Two of these gears, one at each end of a shoulder shaft, swing a toy robot's arms out as its body rises: 400,000 a year.

Take as datum the point where the shaft's axis crosses the arm's pivot axis, at 90°. The mating bevel turns with the arm. It has 14 straight teeth of module 0.6 and its teeth begin at 66% of the cone distance. The shaft is a steel hexagon, 2.0 mm across flats, which comes from the robot's middle and ends 5.5 beyond the datum.

While the shaft turns 90° against the shoulders, the arm should turn about 77°. A clutch limits the shaft to 20 N mm, which may all reach one gear. The two gears also have to keep the shaft from sliding out. They go on by hand, on any flat, and must mesh correctly each time.

Turning 90° into 77° against 14 teeth takes 12. That number also suits the hexagon: each flat is worth exactly two teeth, so the gear meshes the same way on all six.

With 20 N mm at a mean radius of 3 mm, the teeth see about 7 N. Acetal is strong enough and needs little grease. All teeth lie in one half of the mould, and the gate is on the hub's end.

The socket is a blind hexagon, 1.92 across flats, so the gear is pressed on and needs no other fixing. The shaft bottoms in it at 5.5. With a gear at each end the shaft is trapped, and the depth of the socket sets the mesh without a gauge. A 4.4 hub carries on behind the teeth to 6.5, which leaves a 1 mm floor. The tips are cropped to a cylinder of about 8 mm.

The part in build123d (millimetres):

```python
"""Shoulder pinion."""

from math import acos, atan, cos, degrees, pi, radians, sin, sqrt, tan
from build123d import *

DRAFT = 1.0
BEVEL_M, SHOULDER_TEETH, BAR_TEETH, BEVEL_TOE = 0.6, 12, 14, 0.66  # the teeth begin at this share of the cone
SHOULDER_AF = 2
PINION_BACK = 5.6
PINION_SOCKET = 5.5
BACKLASH = 0.09


def spot(axis, u, v, h):
    """The point at (u, v) of a sketch across an axis, h along it. Sketches across x are (y, z), across y (x, z), across z (x, y)."""
    return Vector({"x": (h, u, v), "y": (u, h, v), "z": (u, v, h)}[axis])


def polar(centre, r, angle):
    return centre[0] + r * cos(radians(angle)), centre[1] + r * sin(radians(angle))


def inset(corners, d):
    """The outline moved inward by d. A corner is (u, v) or (u, v, radius)."""
    pts = [Vector(*p[:2]) for p in corners]
    way = 1 if sum(a.cross(b).Z for a, b in zip(pts, pts[1:] + pts[:1])) > 0 else -1
    out = []
    for k, p in enumerate(pts):
        a, b = (p - pts[k - 1]).normalized(), (pts[(k + 1) % len(pts)] - p).normalized()
        q = p + Vector(-a.Y - b.Y, a.X + b.X) * (way * d / (1 + a.dot(b)))
        r = corners[k][2] if len(corners[k]) > 2 else 0
        out.append((q.X, q.Y, r and max(r - d * way * (1 if a.cross(b).Z > 0 else -1), 0.2)))
    return out


def outline(points, radii):
    """A closed wire through the points, its corners rounded."""
    ends = []
    for k, (p, r) in enumerate(zip(points, radii)):
        a, b = (points[k - 1] - p).normalized(), (points[(k + 1) % len(points)] - p).normalized()
        half = acos(max(a.dot(b), -1)) / 2
        ends.append((p + a * (r / tan(half)), p + (a + b).normalized() * (r / sin(half) - r), p + b * (r / tan(half))) if r else (p, None, p))
    edges = []
    for (start, mid, end), after in zip(ends, ends[1:] + ends[:1]):
        if mid is not None:
            edges.append(Edge.make_three_point_arc(start, mid, end))
        edges.append(Edge.make_line(end, after[0]))
    return Wire(edges)


def sketch(axis, corners, h):
    return outline([spot(axis, *p[:2], h) for p in corners], [p[2] if len(p) > 2 else 0 for p in corners])


def prism(axis, corners, a, b, draft=DRAFT):
    """The outline extruded from a to b; the draft narrows it toward b."""
    if not draft:
        return Solid.extrude(Face(sketch(axis, corners, a)), spot(axis, 0, 0, b - a))
    return Solid.make_loft([sketch(axis, corners, a), sketch(axis, inset(corners, abs(b - a) * tan(radians(draft))), b)], ruled=True)


def post(axis, at, d, a, b, draft=0.6):
    """A round boss, peg or hole of diameter d at a; the draft narrows it toward b."""
    plane, length = Plane(spot(axis, *at, a), z_dir=spot(axis, 0, 0, b - a)), abs(b - a)
    if not draft:
        return Solid.make_cylinder(d / 2, length, plane)
    return Solid.make_cone(d / 2, d / 2 - length * tan(radians(draft)), length, plane)


def bore(axis, at, d, a, b):
    return post(axis, at, d, a, b, 0)


def hexagon(across):
    return [polar((0, 0), across / sqrt(3), 60 * k) for k in range(6)]


def cut(*shapes):
    add(list(shapes), mode=Mode.SUBTRACT)


def flank(module, teeth, shift):
    """(radius, half angle) along one flank of an involute tooth, from root to tip."""
    pitch = module * teeth / 2
    base, root, tip = pitch * cos(radians(20)), pitch + module * (shift - 1.25), pitch + module * (shift + 0.95)
    middle = (pi / 2 + 2 * shift * tan(radians(20)) - BACKLASH / 2 / module) / teeth + tan(radians(20)) - radians(20)
    start = max(root, base)
    radii = [root] * (root < base - 0.05) + [start, (start + tip) / 2, tip]
    return [(r, degrees(middle - tan(a) + a)) for r in radii for a in [acos(min(base / r, 1))]]


def toothed(side, teeth):
    """The outline of a gear, its first tooth on +x."""
    rows = [[Vector(*polar((0, 0), r, 360 / teeth * k + s * a)) for r, a in side[::-s]] for k in range(teeth) for s in (-1, 1)]
    edges = []
    for k, row in enumerate(rows):
        curve, foot = (row[:3], row[2:]) if k % 2 else (row[-3:], row[:-2])
        parts = [Edge.make_three_point_arc(*curve), *([Edge.make_line(*foot)] if len(foot) > 1 else [])]
        edges += [*parts[::1 if k % 2 else -1], Edge.make_line(row[-1], rows[(k + 1) % len(rows)][0])]
    return Wire(edges)


def bevel(teeth, mate, back):
    """A straight bevel gear, its cone's apex on the origin and its back at z = back."""
    r, h = BEVEL_M * teeth / 2, BEVEL_M * mate / 2
    cone = atan(r / h)
    side = []
    for virtual, angle in flank(BEVEL_M, teeth / cos(cone), -0.06):
        over = virtual - r / cos(cone)
        side.append(((r + over * cos(cone)) * h / (h - over * sin(cone)), angle / cos(cone)))
    shape, tip = toothed(side, teeth), r + 0.9 * BEVEL_M * cos(cone)
    teeth_body = Solid.make_loft([shape.scale(z / h, about=(0, 0, 0)).moved(Pos(0, 0, z)) for z in (BEVEL_TOE * h, back)], ruled=True)
    return teeth_body & bore("z", (0, 0), 2 * tip, 0, back + 1)


with BuildPart() as gear:
    add([bevel(SHOULDER_TEETH, BAR_TEETH, PINION_BACK), bore("z", (0, 0), 4.4, PINION_BACK, PINION_SOCKET + 1)])
    cut(prism("z", hexagon(SHOULDER_AF - 0.08), 2, PINION_SOCKET, 0))

result = gear.part
```
